A 38 mm square tube is clamped across the top of a rover's wheel fork. This part lies between the fork's roof plate and the tube, as the lower half of the clamp. Datum: its centre, with x along the tube.
- Upper half: a hat over the tube, pulled down by four M8 screws at (±25, ±37), 15 N m each
- Roof plate: 4 mm steel, 136 mm along x; four M6 screws come up through it at (±28, ±12), below the tube
- Two 8 mm dowels stand in the roof plate at (±50, 0) and rise 6 mm
- Nothing may stand up under the tube
- When the loaded rover turns on the spot, 240 N m about the vertical passes from roof plate to tube
- The joint must not work loose outdoors
- 50 a year, one of them per rover on a control stand without dowels

The screws have clearance in the roof plate, so under 240 N m they could creep. The dowels take it instead: 240 N m over 100 mm is 2.4 kN each, about 50 MPa on 6 mm of engagement.

I make the pad a flat plate of 8 mm S355, 136 x 96 mm. The thickness gives the M8 screws a full diameter of thread, so no nuts are needed, and keeps the M6 ends and the dowels below the tube.

It is laser-cut, then drilled and tapped. The dowel holes are reamed together with the roof plate's, and the two stay a pair; otherwise both dowels would not fit at once without play. The underside is left bare, because paint in the joint would settle and slacken the screws. All eight screws get thread locker, as such short ones can shake loose. The corners are rounded to 20 mm.

The middle stays solid. A 34 x 40 window there would save about 83 g, but it would be a water trap: the tube covers only 38 of the 40 mm and the roof plate shuts it below, so rain would get in and stand up to 8 mm deep against the bare joint, which would rust.

The part in FreeCAD (millimetres):

```python
"""Pad. The lower half of the cross tube's clamp. It is dowelled to the roof plate and screwed on from below, bare metal on bare metal. Its underside lies on z = 0."""

import FreeCAD as App
import Part
from FreeCAD import Vector

SADDLE_L = 136
SADDLE_W = 96
SADDLE_BOLTS = (50, 74)
PAD_T, PAD_SCREWS = 8, (56, 24)  # its screws lie under the tube; no window between them, as it would hold rain
PAD_DOWEL, PAD_DOWEL_PITCH = (8, 10), 100  # two dowels take the 240 N m of a loaded skid turn from roof plate to pad, 2.4 kN each
BOTH = (-1, 1)


def grid(size):
    """The four corners of a rectangle about the origin."""
    return [(a * size[0] / 2, b * size[1] / 2) for a in BOTH for b in BOTH]


PAD_DOWELS = [(side * PAD_DOWEL_PITCH / 2, 0) for side in BOTH]

pad = Part.makeBox(SADDLE_L, SADDLE_W, PAD_T, Vector(-SADDLE_L / 2, -SADDLE_W / 2, 0))
corners = [e for e in pad.Edges if abs(e.CenterOfMass.z - PAD_T / 2) < 0.01]
pad = pad.makeFillet(20, corners)

holes = []
for d, places in ((8, grid(SADDLE_BOLTS)), (6, grid(PAD_SCREWS)), (PAD_DOWEL[0], PAD_DOWELS)):
    for x, y in places:
        holes.append(Part.makeCylinder(d / 2, PAD_T + 2, Vector(x, y, -1)))
pad = pad.cut(holes)

result = pad
Part.show(result)
```
